A cleaver breaks scored glass with a small anvil that drops onto it, and this part carries the anvil in the clamp arm. Measured from the glass axis at the cut, with y rearward: the anvil's flat top lies at z 2.7 when down, with 1.8 mm holes at y -4.2 and 4.4, and a tab centred on x -2.85, y 4.75, by which a cam lifts it 1 mm. The arm offers a 5.5 mm reamed bore at x -2.5, y 4.75, from z 7.0 to 13.6, and a pocket below it, 7.3 mm wide from y -6.25 to 0.8 and 12.2 mm wide from there to y 8.3, with its rear corners cut off from x 6.1, y 5.7 to x 4.2, y 8.3 on both sides; two clamp carriers with flat tops at z 3.7 begin 4.8 mm to either side and may serve as the lower stop. A 2.8 mm spring from the lid, seated at z 16.9 and 11.4 mm long when the anvil is down, presses with 0.5 to 0.7 N. The anvil may tip by 1 degree at most; 20,000 a year.

The cam lifts the anvil at one corner, so guide and spring belong above that corner, or the anvil would tip and jam. A hollow stem stands nearly over the tab, and the spring sits inside it. Turned to 5.42 mm, the stem has 0.08 mm of play in the bore. Lifted, it is engaged over 6.6 mm, so it can tip by 0.08/6.6, or 0.7 degrees; when down, over 5.6 mm, by 0.8.

Below the stem a flat body, 6.9 mm wide, carries the anvil by one M1.6 screw and a peg that stops it turning. The body itself lies in the arm's pocket with 0.2 mm to spare all round, which keeps the round stem from turning in its bore. Two ears reach out to 5.9 mm on each side and land 1.1 mm onto the clamp carriers. They end the drop at a height set by the clamps themselves, which hold the glass.

Loads are under 1 N and the shape is intricate, so it is a zinc die casting. Only the stem is turned and the thread tapped, and plating gives it a smooth running surface.

The part in CadQuery (millimetres):

```python
"""Anvil slide. Its turned stem runs in the arm's reamed bore and holds the spring, both in line with the tab, so the ridge lifts it without tipping it.
Its ears land on the upper carriers and end the drop 0.5 below the top of the glass.
The glass axis at the cut lies at y 30, z 26 here."""

import cadquery as cq

DRAFT, CORE_DRAFT = 1, 1.5  # upright walls lean to leave the die
FIBRE_Z = 26
CLAMP_H = 3.7
ARM_Z = FIBRE_Z + CLAMP_H
ANVIL_Z = 28.7
ANVIL_PLATE = 1.1
ANVIL_SCREW = (0, 25.8)
ANVIL_PEG = (0, 34.4)
TAB_Y = (33.9, 35.6)
SLIDE_HALF = 3.45
SLIDE_Y = (23.95, 36.05)
SLIDE_TOP = 31.5
STEM, STEM_D, STEM_Z = (-2.5, sum(TAB_Y) / 2), 5.42, (31.7, 38.6)  # the slide's hollow stem stands over the tab
ANVIL_SEAT = SLIDE_TOP
CLEAR = {1.6: 1.8, 2: 2.2}  # by thread size: clearance hole


def slide_plan():
    """The anvil slide from above; its ears reach over the upper clamp carriers."""
    half = [(SLIDE_HALF, SLIDE_Y[0]), (SLIDE_HALF, 31), (5.9, 31), (5.9, 35.6), (4.1, 38.1)]
    corners = half + [(-x, y) for x, y in reversed(half)]
    inner = cq.selectors.BoxSelector((-SLIDE_HALF - 0.1, 30.9, -1), (SLIDE_HALF + 0.1, 31.1, 1))
    return (
        cq.Sketch()
        .polygon(corners + corners[:1])
        .vertices("<Y or >Y or <X or >X")
        .fillet(0.8)
        .reset()
        .vertices(inner)
        .fillet(0.5)
        .reset()
    )


def slide_casting():
    foot_plan = cq.Sketch().rect(2 * SLIDE_HALF, SLIDE_Y[1] - SLIDE_Y[0]).vertices().fillet(0.8).reset()
    foot = (
        cq.Workplane("XY", origin=(0, sum(SLIDE_Y) / 2, ARM_Z))
        .placeSketch(foot_plan)
        .extrude(ANVIL_Z - ARM_Z, taper=CORE_DRAFT)
    )
    body = (
        cq.Workplane("XY", origin=(0, 0, ARM_Z))
        .placeSketch(slide_plan())
        .extrude(SLIDE_TOP - ARM_Z, taper=CORE_DRAFT)
    )
    peg = (
        cq.Workplane("XY", origin=(*ANVIL_PEG, ANVIL_Z))
        .circle((CLEAR[1.6] - 0.1) / 2)
        .extrude(-(ANVIL_PLATE - 0.1), taper=DRAFT)
    )
    stem = (
        cq.Workplane("XY", origin=(*STEM, SLIDE_TOP))
        .circle((STEM_D + 0.6) / 2)
        .extrude(STEM_Z[1] - SLIDE_TOP, taper=DRAFT)
    )
    bore = (
        cq.Workplane("XY", origin=(*STEM, STEM_Z[1]))
        .circle(3.5 / 2)
        .extrude(-(STEM_Z[1] - ANVIL_SEAT), taper=CORE_DRAFT)
    )
    return body.union(foot).union(peg).union(stem).cut(bore)


turning = (
    cq.Workplane("XY", origin=(*STEM, STEM_Z[0]))
    .circle((STEM_D + 2) / 2)
    .circle(STEM_D / 2)
    .extrude(STEM_Z[1] - STEM_Z[0])
)
screw_hole = cq.Workplane("XY", origin=(*ANVIL_SCREW, ANVIL_Z)).circle(1.6 / 2).extrude(3.6)

result = slide_casting().cut(turning).cut(screw_hole)
```
